Inside each outer wing of the drone, 655 mm from the centre line, a rib keeps the plastic skins to their section. 120 a year are needed. It passes about 11 N from the skins to the spar in a 3 g gust. y is aft of the rotors' middle, z above the ground.

- Section: y = -5 to 254, 22.7 mm above z = 212 and 10 mm below at 30% chord. Skins 0.7 mm.
- Carbon spar, 20 mm: y = 73, z = 218.6, swept 23°. The skins grow more than the spar in the sun, by about 1 mm here, and the rib must go with them.
- A stiffener, 2 mm thick and 6 mm deep, runs under the upper skin at y = 131.8, swept 21°.
- An upright web closes the wing at y = 203. A hinge strip under the upper skin reaches about 7 mm ahead of it.
- The leading edge's first 7 mm, square to its 25° sweep, hold a joining strip.
- Thin leads pass both ahead of and behind the spar.

Growth decides how this rib is held: it is glued to the skins and only slides on the spar. The slot is 23.2 x 20.2 mm. Its length allows for the 23° crossing through 3 mm of wood, and its height leaves 0.1 mm above and below, enough to slide while still bearing. At least 5 mm of wood remains over and under it.

I laser-cut it from 3 mm birch plywood, 0.8 mm inside the wing's surface for skin and glue. The outline is the smaller of those at its two faces, because the wing tapers.

A notch 3.6 mm wide takes the 2 mm stiffener, which crosses at an angle and so needs 3.3 mm. The rib starts about 9 mm behind the leading edge, clear of the joining strip, and ends against the web, with its upper corner cut back 9 mm for the hinge strip.

Three windows of about 39 x 15, 37 x 20 and 44 x 12 mm lighten it, and the first two pass the leads.

The part in build123d (millimetres):

```python
"""Panel rib b. The solid's x and y are the brief's y and z; its z = 0 is the middle of the wood, 655 mm from the centre line."""

import math
from build123d import *

UP, DOWN = 1, -1
WALL = 0.7
BOND = 0.1
FRAME_DEPTH = WALL + BOND  # ribs and bulkheads lie this far under the outer surface
PLY = 3
WING_Z = 212
SEAM_X = 395
SEAM_LEAD, SEAM_TRAIL = -126, 170
LEAD_SWEEP, TRAIL_SWEEP = 25, 18
TIP_X = 1150
SEAM_UP, TIP_UP = 27, 14.5
SEAM_DOWN, TIP_DOWN = 11, 8  # underside of the section
TRAIL_HALF = 1.1
CREST = 0.3  # share of the chord at which the section is thickest
REFLEX = 1.15
ROOT_BLEND = (95, 95, 42, 36, 14, 14, 4)
TIP_BLEND = (1178, 42, 24, 0, 14, 8, 7)
BOOM_BLEND, BOOM_FILLET = 20, 8  # growth of both edges and of the underside at the booms
BOOM_X = 323
BOOM_HALF = 22
MAST_D = 8
FIN_PIN_AHEAD = 28
SPAR_Y, SPAR_Z, SPAR_SWEEP = -205, 223.5, 23
SPAR_DROOP = 1  # the spars' plane falls aft, so that they pass over the boom tubes and end in the middle of the thin tips
SPAR_D = 20
CROSS_SPAR_D = 12
CROSS_SPAR_Y = -22
CROSS_SPAR_Z = 217
PANEL_RIB_X = (545, 655, 780, 900, 1015, 1125)
RIB_RIM, WEB = 4.5, 2
STRINGER_SPAN, STRINGER_DEPTH = (412, 908), 6
LEAD_STRIP_DEPTH = 7
HINGE_X = 417
HINGE_Y = 124
HINGE_SWEEP = 19
HINGE_GAP = 1


def tan(angle):
    return math.tan(math.radians(angle))


def cos(angle):
    return math.cos(math.radians(angle))


def sin(angle):
    return math.sin(math.radians(angle))


def spaced(first, last, count):
    return [first + (last - first) * k / (count - 1) for k in range(count)]


def inset(outline, at, depth, closed):
    """The points of outline(at), moved within their plane until they lie depth under the surface."""
    step = 0.05
    points, before, after = ([Vector(p) for p in outline(at + k * step)] for k in (0, -1, 1))
    moved = []
    for k, point in enumerate(points):
        way = Vector()
        if closed or k > 0:
            way += (point - points[k - 1]).normalized()
        if closed or k < len(points) - 1:
            way += (points[(k + 1) % len(points)] - point).normalized()
        inward = Vector(-way.Y, way.X).normalized()
        slope = (after[k] - before[k]).dot(inward) / (2 * step)
        moved.append(point + inward * depth * math.hypot(1, slope))
    return moved


def section(points, closed, plane=Plane.XY):
    """A smooth ring through the points, or an aerofoil with a blunt trailing edge."""
    points = [plane.from_local_coords(Vector(p)) for p in points]
    curve = Edge.make_spline(points, periodic=closed, parameters=list(range(len(points) + closed)))
    return Wire([curve] if closed else [curve, Edge.make_line(points[-1], points[0])])


def thickness(share):
    """Half thickness of a NACA four-digit section along its chord, 1 at the crest."""
    return 2.969 * math.sqrt(share) - 1.26 * share - 3.516 * share ** 2 + 2.843 * share ** 3 - 1.036 * share ** 4


def camber(share):
    """A mean line that is reflexed at its tail, 1 at the crest."""
    return share * (1 - share) * (1 - REFLEX * share) / (CREST * (1 - CREST) * (1 - REFLEX * CREST))


def aerofoil_height(row, share, way):
    _, _, up, down, heel = row
    return (up - down) / 2 * camber(share) + way * ((up + down) / 2 * thickness(share) + heel * share ** 2)


def aerofoil(row, short=0, count=33):
    """From the trailing edge over the top and back underneath. row: leading edge, trailing edge, top, underside, heel."""
    lead, trail = row[:2]
    points = []
    for turn in spaced(-1, 1, count):
        share = (0.75 * (1 - cos(90 * turn)) + 0.25 * abs(turn) ** 3) * (1 - short / (trail - lead))
        points.append((lead + share * (trail - lead), aerofoil_height(row, share, UP if turn < 0 else DOWN)))
    return points


def wing_row(x):
    out = (x - SEAM_X) / (TIP_X - SEAM_X)
    root = max(1 - (x - ROOT_BLEND[0]) / ROOT_BLEND[1], 0) ** 3
    tip = max(1 - (TIP_BLEND[0] - x) / TIP_BLEND[1], 0) ** 3
    boom = 1 / (1 + ((x - BOOM_X) / (BOOM_HALF + 1)) ** 6)
    fore, aft, top, under, heel = (root * a + tip * b for a, b in zip(ROOT_BLEND[2:], TIP_BLEND[2:]))
    return (SEAM_LEAD + (x - SEAM_X) * tan(LEAD_SWEEP) - fore - boom * BOOM_BLEND,
            SEAM_TRAIL + (x - SEAM_X) * tan(TRAIL_SWEEP) + aft + boom * BOOM_BLEND,
            SEAM_UP + (TIP_UP - SEAM_UP) * out + top,
            SEAM_DOWN + (TIP_DOWN - SEAM_DOWN) * out + under + boom * BOOM_FILLET,
            TRAIL_HALF + heel)


def wing_height(x, y, way):
    row = wing_row(abs(x))
    return WING_Z + aerofoil_height(row, (y - row[0]) / (row[1] - row[0]), way)


def wing_section(x, depth, plane=Plane.XY):
    points = inset(lambda at: aerofoil(wing_row(at), depth), x, depth, False)
    return section([p + Vector(0, WING_Z) for p in points], False, plane)


def spar_y(x):
    return SPAR_Y + abs(x) * tan(SPAR_SWEEP) * cos(SPAR_DROOP)


def spar_z(x):
    return SPAR_Z - abs(x) * tan(SPAR_SWEEP) * sin(SPAR_DROOP)


def swept_hole(diameter):
    """Length and height of the slot that lets a swept tube through a rib."""
    return diameter / cos(SPAR_SWEEP) + PLY * tan(SPAR_SWEEP) + 2 * BOND, diameter + 2 * BOND


def rib_window(x, front, back):
    """Centre, length and height of a lightening slot that leaves a rim all round."""
    top = min(wing_height(x, y, UP) for y in (front + 3, back - 3)) - RIB_RIM
    bottom = max(wing_height(x, y, DOWN) for y in (front + 3, back - 3)) + RIB_RIM
    return ((front + back) / 2, (top + bottom) / 2), back - front, round(top - bottom)


def rib_tail(x):
    """Where a panel rib meets the rear web."""
    return HINGE_Y + (x - PLY / 2 - HINGE_X) * tan(HINGE_SWEEP) - (HINGE_GAP / 2 + WEB + BOND) / cos(HINGE_SWEEP)


def stringer_y(x):
    return (spar_y(x) + rib_tail(x)) / 2 - 6


def fin_pin_at(x):
    """y and z of the fin's pin, where it passes a rib."""
    ahead = FIN_PIN_AHEAD / cos(SPAR_SWEEP)
    return spar_y(x) - ahead * cos(SPAR_DROOP), spar_z(x) + ahead * sin(SPAR_DROOP)


def rib_windows(x):
    nose = (wing_row(x)[0] + 20, spar_y(x) - 19)
    if x < SEAM_X:
        spans = [nose, (spar_y(x) + 19, CROSS_SPAR_Y - 13), (CROSS_SPAR_Y + 13, CROSS_SPAR_Y + 52)]
    else:
        spans = [nose, (spar_y(x) + 17, stringer_y(x) - 4.5), (stringer_y(x) + 4.5, rib_tail(x) - 22)]
    return [rib_window(x, *span) for span in spans]


def stringer_top(x):
    return wing_height(x, stringer_y(x) + WEB / 2, UP) - FRAME_DEPTH


x = PANEL_RIB_X[1]
tube = SPAR_D

with BuildPart() as rib:
    with BuildSketch():
        add(Face(wing_section(x - PLY / 2, FRAME_DEPTH)))
        add(Face(wing_section(x + PLY / 2, FRAME_DEPTH)), mode=Mode.INTERSECT)
        with Locations((wing_row(x + PLY / 2)[0] + LEAD_STRIP_DEPTH / cos(LEAD_SWEEP) + 0.5, WING_Z)):
            Rectangle(30, 40, align=(Align.MAX, Align.CENTER), mode=Mode.SUBTRACT)  # room for the leading edge's strip
        if x < SEAM_X:
            with Locations((wing_row(x)[1] - 25, WING_Z)):
                Rectangle(60, 40, align=(Align.MIN, Align.CENTER), mode=Mode.SUBTRACT)
            with Locations((CROSS_SPAR_Y, CROSS_SPAR_Z)):
                Circle(CROSS_SPAR_D / 2 + BOND, mode=Mode.SUBTRACT)
        else:
            tail = rib_tail(x)
            under_tape = wing_height(x, tail, UP) - 2
            Polygon((tail, 190), (tail + 90, 190), (tail + 90, 250), (tail - 9, 250), (tail - 9, under_tape + 1), (tail, under_tape), align=None, mode=Mode.SUBTRACT)
        with Locations((spar_y(x), spar_z(x))):
            SlotOverall(*swept_hole(tube), mode=Mode.SUBTRACT)
        if STRINGER_SPAN[0] < x < STRINGER_SPAN[1]:
            with Locations((stringer_y(x), stringer_top(x) - STRINGER_DEPTH - BOND)):
                Rectangle(WEB + 1.6, 20, align=(Align.CENTER, Align.MIN), mode=Mode.SUBTRACT)
        last = x == PANEL_RIB_X[-1]
        if last:
            with Locations(fin_pin_at(x)):
                SlotOverall(*swept_hole(MAST_D), mode=Mode.SUBTRACT)
        for centre, length, height in rib_windows(x)[last:]:
            with Locations(centre):
                SlotOverall(length, min(height, length - 2), mode=Mode.SUBTRACT)
    extrude(amount=PLY / 2, both=True, dir=(0, 0, 1))

result = rib.part
```
